A drone's compass has to stand away from the heavy currents in the hub. Design the post that carries it.

Datum: the hub's top face. The post stands in a foot with an 8.1 mm bore, whose floor is 8 mm up and whose mouth is 28 mm up. On top goes a seat with an 8.1 mm bore, 12 mm deep, and the antenna's base is 3 mm above that bore's end. The base must be at least 140 mm above the datum, and the 17 mm high antenna must end below 260 mm.

Each fitting has an M3 set screw from the rear, at half its bore's depth. The screws must stop the compass from turning, as its heading steers the machine. Allow for a 20 N knock on the antenna. The post must not be magnetic. Outdoors; 150 a year.

Two round bores and no other load than a knock call for a plain tube. Aluminium doesn't disturb a compass, so I use 6061, 8 mm outside with a 1 mm wall.

It is 148 mm long, which puts the antenna's base 159 mm above the hub and its top at 176 mm. A 20 N knock at the antenna's middle acts about 140 mm above the foot's mouth. That gives 2.8 N m over 34 mm³, or about 81 MPa, well below yield.

Clamping a set screw on the outside of a smooth tube would rely on friction. Instead there is a 3.1 mm hole through the rear wall at each end, 10 mm from the bottom and 6 mm from the top. Each screw passes through its hole and bears on the far wall inside, so the tube is keyed against turning and pulling out.

Both holes are drilled in one jig, as their alignment sets the compass's heading. The tube is sawn to length and anodised.

The model, in CadQuery:

```python
"""Mast. A keying screw passes one wall at each end, and bears on the other.
z = 0 is the tube's lower end, 8 mm above the hub's top face; the rear is toward -x."""

import cadquery as cq

mast_d = 8
mast_wall = 1
mast_len = 148
foot_depth = 20
seat_depth = 12
mast_key_hole = 3.1
mast_keys = (foot_depth / 2, mast_len - seat_depth / 2)


def ring(outer, inner, height):
    return cq.Workplane("XY").circle(outer / 2).circle(inner / 2).extrude(height)


key_holes = (
    cq.Workplane("YZ")
    .pushPoints([(0, z) for z in mast_keys])
    .circle(mast_key_hole / 2)
    .extrude(-mast_d)
)
mast = ring(mast_d, mast_d - 2 * mast_wall, mast_len).cut(key_holes)

result = mast
```
